A tray carries the electronics above the right wheel of a warehouse robot. From the robot's centre, x runs outward and y forward, with y = 0 at the axle.

It rests on four M4 posts at (171, 226), (241, 226), (241, −226) and (171, −277); the front two and the rear two stand on separate plates of a welded frame. On it go, with M3 fixings: a 0.56 kg motor drive at (208, 131), holes ±30 × ±62; one circuit board at (194, 0), holes ±23.5 × ±41.5; another at (208, −131), holes ±35.5 × ±55.5; and two deck posts at (184, 207) and (184, −230).

The lift moves past at x = 144, and the covers are at x = 264, rounded at the rear to 94 mm about (170, −216). The wheel's guard intrudes beyond x = 225, within 60 of the axle, and its rim beyond x = 256, within 88. The robot jolts over 5 mm steps; 400 trays a year.

The loads are light but the span between the front and rear posts is over 450 mm, so stiffness matters more than strength. The tray is 3 mm aluminium 5052, laser-cut and bent once. The upturned edge on the inner side stands 15 mm above the floor and stiffens the long span where the wheel's notch narrows it. It also keeps cables away from the moving lift.

The floor runs from x = 159 to 254, 2 mm short of the guard's rim. A notch from x = 223, 63 mm to each side of the axle, clears the wheel's guard. The rear outer corner is cut off at a slant to stay inside the rounded cover.

All fourteen M3 threads are tapped directly into the sheet, where 3 mm gives six turns. Units can then be screwed on from above, with no nuts to hold underneath. The four post holes are plain, 5.5 mm. Holes of 4.5 mm would leave an M4 screw 0.25 mm a side, so the front and rear posts could be only 0.5 mm out from each other, while plates welded on this far apart can be out by about 1 mm. At 5.5 mm the holes take up 1.5 mm, and the screws' 7.6 mm heads still cover them.

The part in FreeCAD (millimetres):

```python
"""Right tray."""

import math

import FreeCAD as App
import Part
from FreeCAD import Vector

BODY_R = 375
TOP_Z = 229
LINER_X = 225
FRONT, REAR = -1, 1
BASE_T = 8
BAY_TOP = 88
BAY_FLOOR = BAY_TOP + BASE_T
SHELF_X = (159, 254)
SHELF_Y = (234, 285)
SHELF_T = 3
SHELF_R = 4
POST_H = 60
SHELF_TOP = BAY_FLOOR + POST_H + SHELF_T
DECK_SCREW_X = 184
DECK_SCREW_Y = (-207, 230)
UNIT_X = 208
UNIT_Y = 131
MIDDLE_X = 194
IO_BOARD, POWER_BOARD, BOARD_EDGE = (56, 92), (80, 120), 4.5
CLEAR = {3: 3.4, 4: 4.5, 5: 5.5, 6: 6.6, 8: 9}
OVER = 1  # how far the cutters run past the sheet


def corners(a, b, x=0, y=0):
    return [(x + a, y + b), (x - a, y + b), (x - a, y - b), (x + a, y - b)]


def shape(points, radius=0):
    """A polygon; a point's third number, or else radius, rounds that corner."""
    spots = [Vector(p[0], p[1], 0) for p in points]
    ends, arcs = [], []
    for k, p in enumerate(points):
        r = p[2] if len(p) > 2 else radius
        c = spots[k]
        if not r:
            ends.append((c, c))
            arcs.append(None)
            continue
        a = (spots[k - 1] - c).normalize()
        b = (spots[(k + 1) % len(spots)] - c).normalize()
        half = a.getAngle(b) / 2
        start, end = c + a * (r / math.tan(half)), c + b * (r / math.tan(half))
        middle = c + (a + b).normalize() * (r / math.sin(half) - r)
        ends.append((start, end))
        arcs.append(Part.Arc(start, middle, end).toShape())
    edges = []
    for k, arc in enumerate(arcs):
        if arc:
            edges.append(arc)
        edges.append(Part.LineSegment(ends[k][1], ends[(k + 1) % len(ends)][0]).toShape())
    return Part.Face(Part.Wire(edges))


def oblong(x0, x1, y0, y1, radius=0):
    return shape([(x0, y0), (x1, y0), (x1, y1), (x0, y1)], radius)


def prism(face, z0, z1):
    """A face in XY, extruded from z0 to z1."""
    return face.translated(Vector(0, 0, z0)).extrude(Vector(0, 0, z1 - z0))


def rods(d, z0, z1, at):
    return [Part.makeCylinder(d / 2, z1 - z0, Vector(x, y, z0)) for x, y in at]


POSTS = {FRONT: [(171, 226), (241, 226)], REAR: [(171, 277), (241, 226)]}
CASE_HOLES = (30, 62)


def board_holes(size, x=0, y=0):
    return corners(size[0] / 2 - BOARD_EDGE, size[1] / 2 - BOARD_EDGE, x, y)


def deck_feet(side):
    return [(DECK_SCREW_X, side * y) for y in DECK_SCREW_Y]


RIGHT_TAPS = deck_feet(-1) + corners(*CASE_HOLES, UNIT_X, UNIT_Y) + board_holes(IO_BOARD, MIDDLE_X) + board_holes(POWER_BOARD, UNIT_X, -UNIT_Y)


def tray_holes(side):
    return [(x, side * end * y) for end, points in POSTS.items() for x, y in points]


side = -1
threads = RIGHT_TAPS

low, (inner, outer), (front, rear) = SHELF_TOP - SHELF_T, SHELF_X, SHELF_Y

# The folded sheet, oversize in plan, with its section in XZ
section = shape([
    (inner, SHELF_TOP + 15),
    (inner, low, SHELF_R + SHELF_T),
    (outer + 10, low),
    (outer + 10, SHELF_TOP),
    (inner + SHELF_T, SHELF_TOP, SHELF_R),
    (inner + SHELF_T, SHELF_TOP + 15),
])
sheet = prism(section, -rear - 10, rear + 10)
upright = App.Placement(Vector(0, 0, 0), App.Rotation(Vector(1, 0, 0), 90))
sheet = sheet.transformed(upright.toMatrix())

# Trimmed to its outline
outline = shape([
    (inner - 10, side * rear),
    (outer - 32, side * rear, 8),
    (outer, side * (rear - 35), 8),
    (outer, -side * front),
    (inner - 10, -side * front),
])
tray = sheet.common(prism(outline, low - OVER, TOP_Z))

cutters = [prism(oblong(LINER_X - 2, BODY_R, -63, 63, 2), low - OVER, SHELF_TOP + OVER)]
cutters += rods(CLEAR[4] + 1, low - OVER, SHELF_TOP + OVER, tray_holes(side))  # 0.75 a side, as the posts stand on separately welded plates
cutters += rods(3, low - OVER, SHELF_TOP + OVER, threads)

result = tray.cut(cutters).removeSplitter()
Part.show(result)
```
